- The turning core of an optical encoder, carried by the end of a motor shaft. Datum: the shaft's end face, positive away from the motor.
- Shaft: a 1:3 conical socket, 11 mm at its mouth and 9.5 mm deep, with an M4 thread in its floor. The encoder must come off again without a puller.
- Two bearings, 12 × 21 × 5 mm, from +5 to +17 mm with a 2 mm spacer between their outer rings, to be bonded. Inner-ring shoulder 14.9 mm. A 1 mm wave spring and a DIN 471 12 mm circlip preload them from the motor's side.
- Glass code disc, bore 12 mm, 1 mm thick, seated at +20 mm, with a 1.2 mm ring magnet on it.
- A fixed board with a 10 mm hole starts at +23 mm.
- Brake flux from the shaft must not reach magnetic sensors on that board.
- 2500 rpm; 12,000 yearly.

The flux rule settles the material: stainless 303 is practically non-magnetic and turns well. The screw must be of stainless 316, since one of ordinary steel would lead the flux through the hub to the board. Every surface is round about one axis, so the hub is turned from bar, with taper and bearing seats cut in one chucking.

The cone enters the socket by 8.5 mm and stops 1 mm short of its floor, so it seats on its flanks. At 1:3 it lets go once the screw is out. A 4.5 mm bore takes a long M4 screw right through and leaves 1.8 mm of wall at the thin end.

The bearing seat is 11.98 mm, with 0.02 mm for the bond. Its 14.5 mm shoulder touches the inner ring only. A groove of 11.5 mm diameter holds the circlip.

A flange, 26 mm across and 2 mm thick, gives the glass disc a broad seat at +20 mm. The 11.96 mm nose leaves play for centring the disc before its glue cures. It ends at +22.3 mm, just short of the board, whose hole clears the screw's head.

The model, in FreeCAD:

```python
"""Encoder hub. Its z points away from the motor; the datum, the shaft's end face, lies at z = 149 (SHAFT_END_X)."""

import FreeCAD as App
import Part
from FreeCAD import Vector

EDGE = 0.5                                      # lead-in chamfer
FIT = 0.04
BOND_PLAY = 0.02
CLEAR = {3: 3.4, 4: 4.5, 5: 5.5, 6: 6.6, 8: 9}
SHAFT_END_X = 149
TAPER_D = 11
TAPER = 1 / 3
CODE_BEARING, CODE_BEARING_X, CODE_SPACER = (12, 21, 5), 154, (18.6, 20.9, 2)      # 6801
CODE_BEARINGS_X = (CODE_BEARING_X, CODE_BEARING_X + CODE_BEARING[2] + CODE_SPACER[2])
CODE_SHOULDER_X = CODE_BEARINGS_X[1] + CODE_BEARING[2]
CODE_SPRING_ROOM = 1
CODE_CLIP = (12, 11.5, 1, 1.1)
CODE_HUB_X, CODE_TAPER_X, CODE_NOSE_X, CODE_NECK_D = 140.5, 150, 171.3, 14.5
CODE_BORE = 12
CODE_X = 169
CODE_FLANGE = (26, 2)


def chamfered(points):
    """Corners (r, z) or (r, z, chamfer) as plain corners."""
    plain = []
    for k, (r, z, *size) in enumerate(points):
        if not size:
            plain.append((r, z))
            continue
        for other in (points[k - 1], points[(k + 1) % len(points)]):
            way = Vector(other[0] - r, other[1] - z, 0)
            way.normalize()
            plain.append((r + way.x * size[0], z + way.y * size[0]))
    return plain


def section(points):
    """Half section of a turned shape."""
    corners = [Vector(r, 0, z) for r, z in chamfered(points)]
    return Part.Face(Part.makePolygon(corners + corners[:1]))


def taper_r(x):
    """Radius of the encoder's seat at that station."""
    return (TAPER_D + (x - SHAFT_END_X) * TAPER) / 2


CODE_SEAT_R, CODE_PILOT_R = (CODE_BEARING[0] - BOND_PLAY) / 2, (CODE_BORE - FIT) / 2
CODE_CLIP_X = CODE_BEARING_X - CODE_SPRING_ROOM - CODE_CLIP[2]
CODE_HUB_BACK = [(taper_r(CODE_HUB_X), CODE_HUB_X, 0.3), (taper_r(CODE_TAPER_X), CODE_TAPER_X), (CODE_SEAT_R, CODE_TAPER_X + EDGE), (CODE_SEAT_R, CODE_SHOULDER_X),
                 (CODE_NECK_D / 2, CODE_SHOULDER_X), (CODE_NECK_D / 2, CODE_X - CODE_FLANGE[1]), (CODE_FLANGE[0] / 2, CODE_X - CODE_FLANGE[1], 0.3)]
CODE_HUB_NOSE = [(CODE_FLANGE[0] / 2, CODE_X, 0.3), (CODE_PILOT_R, CODE_X), (CODE_PILOT_R, CODE_NOSE_X, 0.3)]

groove, end = CODE_CLIP[1] / 2, CODE_CLIP_X + CODE_CLIP[3]
hub = section([*CODE_HUB_BACK, *CODE_HUB_NOSE, (CLEAR[4] / 2, CODE_NOSE_X), (CLEAR[4] / 2, CODE_HUB_X)])
hub = hub.revolve(Vector(0, 0, 0), Vector(0, 0, 1), 360)
clip = section([(groove, CODE_CLIP_X), (groove + 1, CODE_CLIP_X), (groove + 1, end), (groove, end)])
clip = clip.revolve(Vector(0, 0, 0), Vector(0, 0, 1), 360)

result = hub.cut(clip)
Part.show(result)
```
